- The part joins a robot's A4 (roll) and A5 (bend) axes. Datum: where they cross; x forward, y left.
- Rear: A4 reducer output at x = −245, pilot 90, twelve M10 on a 144 circle.
- Left: A5 reducer output at y = 58, pilot 70, twelve M10 on a 104 circle.
- Right: a bearing hub at y = −52, spigot 50, four M6 on a 64 circle.
- Inside, along x: a drive tube in two 68 mm bearings, at x = −236 to −221 and −55 to −40, with a 62 mm oil seal. The tube and two gears go in from the front. A third gear, 67 mm across, comes in through the A5 pilot bore and reaches y = 23; a fourth, 47 mm across, comes in through the hub's bore and reaches y = −14.
- A fork swings ±125° round it. Forward of x = −150, stay between y = −55 and 61, and within radius 67 round A5. Only behind A5 may the part reach past that radius, within 49 mm above and below the x axis.
- Load: 3,200 N m peak about A5, and as much about A4.
- IP65; 2,000 a year.

The fork leaves a neck only 98 mm high, and a tube with 68 mm bearings must pass through it. Stiffness therefore has to come from the material. Ductile iron is more than twice as stiff as aluminium.

- The neck is about 90 mm high and 100 wide at its slimmest. Where the front bearing seat is bored, 11 mm of iron remains above and below. There 3,200 N m about A5 gives about 45 MPa. The same about A4 adds some 27 MPa of shear: together √(45² + 3 × 27²), about 65 MPa, a quarter of the iron's 250 MPa yield strength.
- It swells toward the rear, into a 168 mm flange for the A4 screws. Its raw front leans 1.5° so that it leaves the mould, and on that slope one side of a 16 mm screw head would stand 0.4 mm off its seat. The flange is therefore cast 3 mm thicker on that side, and a spot face 18 mm across at each hole brings it back to 15 mm under the heads. The draft takes at most 2.1 mm of the 3 there, so 0.9 mm or more is left to cut. The barrel blocks a cutter from the front at eight of the holes, so a back spot-facing tool cuts all twelve from the rear, through the holes.
- At the front, a 130 mm barrel across the neck carries both side joints. It clears the fork by 2 mm in radius and 3 mm at each end.

The shape is sand cast round one straight 58 mm core, open at both ends, so the core is well held and easy to clear. The seats are then bored from four sides. A pressed-in cap closes the front once the tube and the two front gears are in.

The part in CadQuery (millimetres):

```python
"""Wrist body."""

import math
import cadquery as cq

METRIC = {6: (1, 6.6), 10: (1.5, 11)}  # pitch, clearance hole
DRAFT, STOCK = 1.5, 3
LEAD = 0.5  # chamfer at the mouth of a fit
UNIT_LENGTH = 80
A4_PILOT, A4_OUT_BOLTS = 90, (144, 12, 10)
A5_PILOT, A5_OUT_BOLTS = 70, (104, 12, 10)
HUB_BOLTS = (64, 4, 6)
PILOT_H = 4
A4_AT = -325
A5_AT = 138
A4_OUT = A4_AT + UNIT_LENGTH

BIG_MITRE_BACK = 40
REAR_BEARING = -236
BEARING_D, BEARING_W = 68, 15
SEAL_D, SEAL_W = 62, 7
TUBE_SEAL = REAR_BEARING + BEARING_W + SEAL_W + 1
HEAD_D, HEAD_RIGHT, HEAD_LEFT, QUILL_D = 128, 52, A5_AT - UNIT_LENGTH, 50
NECK_ROWS = [(-236, 59, 59, 2), (-215, 56, 55, 2.1), (-170, 51, 46.5, 2.4), (-100, 50, 45, 2.6), (-20, 49, 46, 2.6)]
NECK_FLANGE_D, NECK_FLANGE_T, NECK_CORE = 168, 17, 58
CAP_SEAT, END_CAP_D = 43, 72
FRONT = CAP_SEAT + 16


def section(x, wide, high, n, slope):
    """The outline across X at x, wide and high each way from the axis.
    n: 2 an ellipse, 6 nearly square. Both halves lean in from y = 0 by slope, the draft."""
    lean, edges = slope * wide, []
    for side in (-wide, wide):
        turns = [k * math.pi / 400 for k in range(401)]
        rise = [abs(math.sin(t)) ** (2 / n) if 0 < k < 400 else 0 for k, t in enumerate(turns)]
        fine = [
            cq.Vector(x, side * r, (high - lean * r) * math.copysign(abs(math.cos(t)) ** (2 / n), math.cos(t)))
            for t, r in zip(turns, rise)
        ]
        run = [0]
        for a, b in zip(fine, fine[1:]):
            run.append(run[-1] + (b - a).Length)
        points = [fine[0]]
        for k in range(1, 12):
            s = run[-1] * k / 12
            i = max(j for j, length in enumerate(run) if length <= s)
            points.append(fine[i] + (fine[i + 1] - fine[i]) * ((s - run[i]) / (run[i + 1] - run[i])))
        points.append(fine[-1])
        ways = [
            cq.Vector(*way).normalized() * (run[-1] / 12)
            for way in ((0, side, -lean), (0, 0, -1), (0, -side, -lean))
        ]
        edges += [
            cq.Edge.makeSpline(points[6 * k:6 * k + 7], tangents=ways[k:k + 2], parameters=list(range(7)), scale=False)
            for k in (0, 1)
        ]
    return cq.Wire.assembleEdges(edges)


def even(rows, count=20):
    """Rows at even steps, on curves that pass through the given ones and never overshoot them."""
    steps = [math.hypot(b[0] - a[0], max(abs(b[1] - a[1]), abs(b[2] - a[2]))) for a, b in zip(rows, rows[1:])]
    rates = [[(v - u) / h for u, v in zip(a, b)] for a, b, h in zip(rows, rows[1:], steps)]
    slopes = [
        rates[0],
        *([2 * p * q / (p + q) if p * q > 0 else 0 for p, q in zip(a, b)] for a, b in zip(rates, rates[1:])),
        rates[-1],
    ]
    out = []
    for i in range(count):
        s, k = i * sum(steps) / (count - 1), 0
        while k < len(steps) - 1 and s > steps[k]:
            s, k = s - steps[k], k + 1
        t, h = s / steps[k], steps[k]
        out.append([
            (1 + 2 * t) * (1 - t) ** 2 * a + t * (1 - t) ** 2 * h * p + t * t * (3 - 2 * t) * b + t * t * (t - 1) * h * q
            for a, b, p, q in zip(rows[k], rows[k + 1], slopes[k], slopes[k + 1])
        ])
    return out


def body(rows):
    """A smooth solid along X through rows (x, wide, high, n)."""
    rows = even(rows)
    sections = []
    for k, row in enumerate(rows):
        a, b = rows[max(k - 1, 0)], rows[min(k + 1, len(rows) - 1)]
        steep = math.hypot(1, (b[2] - a[2]) / (b[0] - a[0]))
        sections.append(section(*row, math.tan(math.radians(DRAFT)) * steep))
    return cq.Workplane(obj=cq.Solid.makeLoft(sections))


def tapped(face, bolts, depth):
    """Tapped holes on a bolt circle (circle, count, thread), into the face."""
    circle, count, m = bolts
    pitch = METRIC[m][0]
    drill, full = round(m - pitch + 0.01, 1), depth + 2.5 * pitch
    point = drill / 2 / math.tan(math.radians(70))
    hole = (
        cq.Workplane("XZ")
        .polyline([(0, -full - point), (drill / 2, -full), (drill / 2, -depth), (m / 2, -depth), (m / 2, 1), (0, 1)])
        .close()
        .revolve(360, (0, 0), (0, 1))
        .val()
    )
    return face.polarArray(circle / 2, 180 / count, 360, count).eachpoint(lambda loc: hole.moved(loc), True)


# the flange: its front face has draft from the parting plane, y = 0
out = NECK_FLANGE_D / 2 + 1
front, lean = A4_OUT + NECK_FLANGE_T - 2 + STOCK, out * math.tan(math.radians(DRAFT))
flange = (
    cq.Workplane("XY")
    .polyline([(A4_OUT, -out), (front - lean, -out), (front, 0), (front - lean, out), (A4_OUT, out)])
    .close()
    .extrude(out, both=True)
    .intersect(cq.Workplane("YZ", origin=(A4_OUT - 10, 0, 0)).circle(NECK_FLANGE_D / 2).extrude(40))
)

# the head: a round boss with draft both ways from y = 0
head_r, slope = HEAD_D / 2 + 1, math.tan(math.radians(DRAFT))
head = (
    cq.Workplane("XY")
    .polyline([
        (0, -HEAD_RIGHT), (head_r - HEAD_RIGHT * slope, -HEAD_RIGHT), (head_r, 0),
        (head_r - HEAD_LEFT * slope, HEAD_LEFT), (0, HEAD_LEFT),
    ])
    .close()
    .revolve(360, (0, 0), (0, 1))
)

wrist = flange.union(body(NECK_ROWS)).union(head)

# front face
wrist = wrist.cut(cq.Workplane("YZ", origin=(FRONT, 0, 0)).circle(70).extrude(7))

# the bore along X: A4 pilot, rear bearing seat, seal seat, core, front bearing seat and cap seat
pilot_floor = A4_OUT + PILOT_H + 1
seal_seat = TUBE_SEAL - SEAL_W - 1
bearing_r, seal_r, cap_r = BEARING_D / 2, SEAL_D / 2, END_CAP_D / 2
front_bearing_end = -BIG_MITRE_BACK - BEARING_W
bore = (
    cq.Workplane("XY")
    .polyline([
        (A4_OUT - 1, 0),
        (A4_OUT - 1, A4_PILOT / 2 + LEAD),
        (A4_OUT, A4_PILOT / 2 + LEAD),
        (A4_OUT + LEAD, A4_PILOT / 2),
        (pilot_floor, A4_PILOT / 2),
        (pilot_floor, bearing_r + LEAD),
        (pilot_floor + LEAD, bearing_r),
        (seal_seat, bearing_r),
        (seal_seat, seal_r + LEAD),
        (seal_seat + LEAD, seal_r),
        (TUBE_SEAL, seal_r),
        (TUBE_SEAL, NECK_CORE / 2),
        (front_bearing_end, NECK_CORE / 2),
        (front_bearing_end, bearing_r),
        (CAP_SEAT - LEAD, bearing_r),
        (CAP_SEAT, bearing_r + LEAD),
        (CAP_SEAT, cap_r),
        (FRONT - LEAD, cap_r),
        (FRONT, cap_r + LEAD),
        (FRONT + 1, cap_r + LEAD),
        (FRONT + 1, 0),
    ])
    .close()
    .revolve(360, (0, 0), (1, 0))
)
wrist = wrist.cut(bore)

# A5 pilot and hub seat
for face, d, depth, way in ((HEAD_LEFT, A5_PILOT, 40, 1), (-HEAD_RIGHT, QUILL_D, 34, -1)):
    seat = (
        cq.Workplane("XY")
        .polyline([
            (0, face - way * depth), (d / 2, face - way * depth), (d / 2, face - way * LEAD),
            (d / 2 + LEAD, face), (d / 2 + LEAD, face + way), (0, face + way),
        ])
        .close()
        .revolve(360, (0, 0), (0, 1))
    )
    wrist = wrist.cut(seat)

# A4 carrier screws, with back spot faces
circle, count, m = A4_OUT_BOLTS
wrist = wrist.cut(
    cq.Workplane("YZ", origin=(A4_OUT - 1, 0, 0))
    .polarArray(circle / 2, 180 / count, 360, count)
    .circle(METRIC[m][1] / 2)
    .extrude(NECK_FLANGE_T + 3)
)
wrist = wrist.cut(
    cq.Workplane("YZ", origin=(A4_OUT + NECK_FLANGE_T - 2, 0, 0))
    .polarArray(circle / 2, 180 / count, 360, count)
    .circle(18 / 2)
    .extrude(STOCK + 0.5)
)

# A5 carrier screws and hub screws
wrist = wrist.cut(tapped(cq.Workplane("ZX", origin=(0, HEAD_LEFT, 0)), A5_OUT_BOLTS, 17))
wrist = wrist.cut(tapped(cq.Workplane("XZ", origin=(0, -HEAD_RIGHT, 0)), HUB_BOLTS, 14))

result = wrist
```
